Two of these hang a foot pedal under a steel tube of 25 mm diameter. Taking the pedal's axis as datum, the tube's axis is 32 mm straight above it and parallel to it. The pedal turns on a hollow spindle, 53.5 mm long and 10 mm across, that an M6 screw clamps between the pair. The pedal pulls the pair upward with up to 355 N, shared equally, and a foot may knock it sideways. The stand is used on school floors. With two in each instrument, the yearly need is 800.

Each lug carries about 180 N from the screw up to the tube. I laser-cut it from 3 mm S235 plate, which welds to the steel tube and needs no bending.

The top is cut to the tube's 25 mm circle and reaches 7.5 mm up its side. That wraps about 130° of the tube, which locates the lug and gives a weld some 29 mm long on each face. The plate is 30 mm wide there, leaving 3.5 mm beside the cut, and narrows to 22 mm at the foot with 9 mm corners, so that there is no sharp edge near the foot.

The hole is 6.6 mm, clearance for M6. Across it about 17.7 × 3 = 53 mm² is left, so the pull gives only 3.4 MPa. The spindle bears on the flat plate round the hole. Edges are tumbled before welding, and the coat goes on afterwards.

The model, in OpenSCAD:

```openscad
// Lug.

$fn = 96;

PLATE = 3;  // the lug's thickness
M6_HOLE = 6.6;
CROSSBAR_D = 25;
CROSSBAR_Z = 148;
PEDAL_Z = 116;
LUG_W = 30;

rise = CROSSBAR_Z - PEDAL_Z;
foot = 11;  // half the lug's width at its foot, and the foot's depth below the bolt
top = rise - 5;
foot_r = 9;
top_r = 1;
flare = atan((LUG_W / 2 - foot) / (top + foot));  // lean of the sides

// A pair of round corners at height y, tangent to the leaning sides
module corners(y, r) {
    x = foot + (y + foot) * tan(flare) - r / cos(flare);
    for (side = [-1, 1])
        translate([side * x, y]) circle(r = r);
}

module lug() {
    linear_extrude(PLATE, center = true)
        hull() {
            corners(-foot + foot_r, foot_r);
            corners(top - top_r, top_r);
        }
}

module bolt() {
    cylinder(h = 2 * PLATE, d = M6_HOLE, center = true);
}

module crossbar() {
    translate([0, rise, 0])
        cylinder(h = 2 * PLATE, d = CROSSBAR_D, center = true);
}

difference() {
    lug();
    bolt();
    crossbar();
}
```
